Background: the load-bearing core of a block that carries a machine table along a rail on circulating 4 mm balls. Positions are (sideways from the rail's centre, above the bed), in mm.

- Table: underside at 33; four M6 screws on a 35 square, entering 9; locating shoulder 24 from the centre, hanging down 5.
- Loaded balls: (±9, 19.4), bearing straight up on the body; (±12, 14), bearing outward and 30 degrees down.
- Unloaded balls return at (±9, 27.4) and (±20, 13.6).
- Rail head: 23 wide, top at 18, upper corners chamfered 1.2.
- End caps, 59 apart: each has two M3 screws at (±19, 22.5), reaching 5.1 in, inside spigots 5.4 wide and 1.8 long.
- Ball-retaining strips: one between the upper rows, top at 21.85, 12.5 wide at 20.7; others under the body, top at 9.85, each with a lip that rises inward at 45 degrees, its upper face passing (±12.4, 10.6) and ending at (±10.1, 12.8).
- Crash loads: 44.7 kN down, 22.3 kN up, 19.2 kN sideways.
- 100,000 a year.

The raceways must be hard while the body survives a crash, so it is 20MnCr5, carburised. A forging gives the U shape, since the rail's opening takes about a quarter of the section. Milling, drilling and tapping follow.

The return bores are 4.4 mm wide for 4 mm balls and gun drilled through all 59 mm. Countersinks at their ends ease the balls across the joint with the caps.

Grinding is kept to faces that work. A strip 18 mm wide and 0.6 mm deep separates two top pads, and a band 7.7 mm high on each side stands out 0.4 mm for the table's shoulder. The ball grooves have a radius of 2.08 mm and open by 0.03 mm over the last 5 mm at each end, so that a ball takes up its load gradually.

Sockets 5.5 mm wide and 2 mm deep around the M3 threads locate the caps. A recess in the roof, 13 mm wide, houses the upper strip.

The model, in FreeCAD:

```python
"""Block body."""

from math import cos, radians, sin, tan

import FreeCAD as App
import Part
from FreeCAD import Vector

RAIL_W = 23
RAIL_H = 18
HEAD_CHAMFER = 1.2
EDGE_BREAK = 0.3
BALL_D = 4
GROOVE_R = 0.52 * BALL_D
UPPER_ROW, UPPER_CONTACT, UPPER_RETURN = Vector(0, 9, 19.4), 90, 90
LOWER_ROW, LOWER_CONTACT, LOWER_RETURN = Vector(0, 12, 14), -30, -3
TURN_R, TRACK_D = 4, 4.4
ENTRY_D, ENTRY_ANGLE = 4.6, 60  # chamfers where the balls pass between body and cap
CROWN, CROWN_L = 0.03, 5  # ground run-in of the block's raceways, as deep as the rated load squeezes a ball
RAIL_GAP = 0.3  # body and caps to the rail
BODY_L, BODY_W, BODY_TOP, BODY_BOTTOM = 59, 48, 33, 10
TOP_CHAMFER, BOTTOM_CHAMFER = 1, 1.5
STRIP_W, STRIP_DEPTH = 18, 0.6
BAND_H, BAND_STEP = 7.7, 0.4
TABLE_PITCH, TABLE_THREAD = 35, 6
TABLE_THREAD_DEPTH, TABLE_DRILL, TABLE_DRILL_DEPTH = 10.5, 5, 12.5  # 9 of full thread and the tap's lead
LEG_Y, LEG_CHAMFER = 12.4, 1
CHEEK_Y, SHOULDER_Z = RAIL_W / 2 + RAIL_GAP, RAIL_H - HEAD_CHAMFER + RAIL_GAP / 3
LAND_Z, ROOF_Z, ROOF_W, ROOT_R = 20.7, 22, 13, 0.76  # room for the upper retainer
SCREW_Y, SCREW_Z = 19, 22.5
SCREW_D = 3
SCREW_THREAD_DEPTH, SCREW_DRILL, SCREW_DRILL_DEPTH = 6.8, 2.5, 7.6
SOCKET_D = 5.5
SOCKET_DEPTH = 2


def polar(length, angle):
    return Vector(0, cos(radians(angle)), sin(radians(angle))) * length


def left(point):
    return Vector(point.x, -point.y, point.z)


ROWS = [(UPPER_ROW, UPPER_CONTACT, UPPER_RETURN), (LOWER_ROW, LOWER_CONTACT, LOWER_RETURN)]
ROWS += [(left(row), 180 - contact, 180 - back) for row, contact, back in ROWS]


def polygon(points):
    return Part.Face(Part.makePolygon([*points, points[0]]))


def body_blank():
    """The body's section over its whole length, with its inner corners rounded."""
    side, flank, band = BODY_W / 2, BODY_W / 2 - BAND_STEP, BODY_TOP - BAND_H
    half = [Vector(-BODY_L / 2, y, z) for y, z in (
        (ROOF_W / 2, ROOF_Z), (ROOF_W / 2, LAND_Z), (UPPER_ROW.y, LAND_Z),
        (UPPER_ROW.y, SHOULDER_Z + CHEEK_Y - UPPER_ROW.y), (CHEEK_Y, SHOULDER_Z),
        (CHEEK_Y, LOWER_ROW.z), (LEG_Y, LOWER_ROW.z),
        (LEG_Y, BODY_BOTTOM + LEG_CHAMFER), (LEG_Y + LEG_CHAMFER, BODY_BOTTOM),
        (flank - BOTTOM_CHAMFER, BODY_BOTTOM), (flank, BODY_BOTTOM + BOTTOM_CHAMFER),
        (flank, band), (side, band), (side, BODY_TOP - TOP_CHAMFER), (side - TOP_CHAMFER, BODY_TOP),
        (STRIP_W / 2, BODY_TOP), (STRIP_W / 2, BODY_TOP - STRIP_DEPTH))]
    section = polygon(half + [left(point) for point in reversed(half)])
    blank = section.extrude(Vector(BODY_L, 0, 0))
    roots = [Vector(0, ROOF_W / 2, ROOF_Z), Vector(0, CHEEK_Y, SHOULDER_Z)]
    roots += [left(root) for root in roots]
    edges = [e for e in blank.Edges if any(e.CenterOfMass.isEqual(root, 1e-6) for root in roots)]
    return blank.makeFillet(ROOT_R, edges)


def bore(centre, seam, *profile):
    """A bore from end to end, alike at both ends, from its depths and radii.

    Its seam lies in the direction given, which for a groove is its open side.
    """
    half = [(BODY_L / 2 - depth, radius) for depth, radius in ((0, 0), *profile)]
    outline = half + [(-x, radius) for x, radius in reversed(half)]
    face = polygon([centre + Vector(x, 0, 0) + seam * radius for x, radius in outline])
    return face.revolve(centre, Vector(1, 0, 0), 360)


def tapped_hole(thread, thread_depth, drill, drill_depth):
    """A blind thread below z = 0, with its chamfer and its drill's point."""
    face = polygon([Vector(r, 0, z) for r, z in (
        (0, 0), (0, -drill_depth - drill / 2 / tan(radians(59))), (drill / 2, -drill_depth),
        (drill / 2, -thread_depth), (thread / 2, -thread_depth),
        (thread / 2, -EDGE_BREAK), (thread / 2 + EDGE_BREAK, 0))])
    return face.revolve(Vector(0, 0, 0), Vector(0, 0, 1), 360)


table_hole = tapped_hole(TABLE_THREAD, TABLE_THREAD_DEPTH, TABLE_DRILL, TABLE_DRILL_DEPTH)
screw_hole = tapped_hole(SCREW_D, SCREW_THREAD_DEPTH, SCREW_DRILL, SCREW_DRILL_DEPTH)
body = body_blank()

for x in (-TABLE_PITCH / 2, TABLE_PITCH / 2):
    for y in (-TABLE_PITCH / 2, TABLE_PITCH / 2):
        body = body.cut(table_hole.translated(Vector(x, y, BODY_TOP)))

entry_slope = tan(radians(ENTRY_ANGLE / 2))
track_entry = (ENTRY_D - TRACK_D) / 2 / entry_slope
groove_entry = (ENTRY_D / 2 - GROOVE_R - CROWN) / (entry_slope - CROWN / CROWN_L)
for row, contact, back in ROWS:
    body = body.cut(bore(
        row + polar(2 * TURN_R, back), polar(1, back),
        (0, ENTRY_D / 2), (track_entry, TRACK_D / 2)))
    body = body.cut(bore(
        row - polar(GROOVE_R - BALL_D / 2, contact), polar(-1, contact),
        (0, ENTRY_D / 2),
        (groove_entry, GROOVE_R + CROWN * (1 - groove_entry / CROWN_L)),
        (CROWN_L, GROOVE_R)))

for end in (-1, 1):
    for side in (1, -1):
        position = Vector(end * BODY_L / 2, side * SCREW_Y, SCREW_Z)
        placement = App.Placement(position, App.Rotation(Vector(0, 1, 0), end * 90))
        body = body.cut(screw_hole.transformed(placement.toMatrix()))
        body = body.cut(Part.makeCylinder(SOCKET_D / 2, SOCKET_DEPTH, position, Vector(-end, 0, 0)))

result = body
Part.show(result)
```
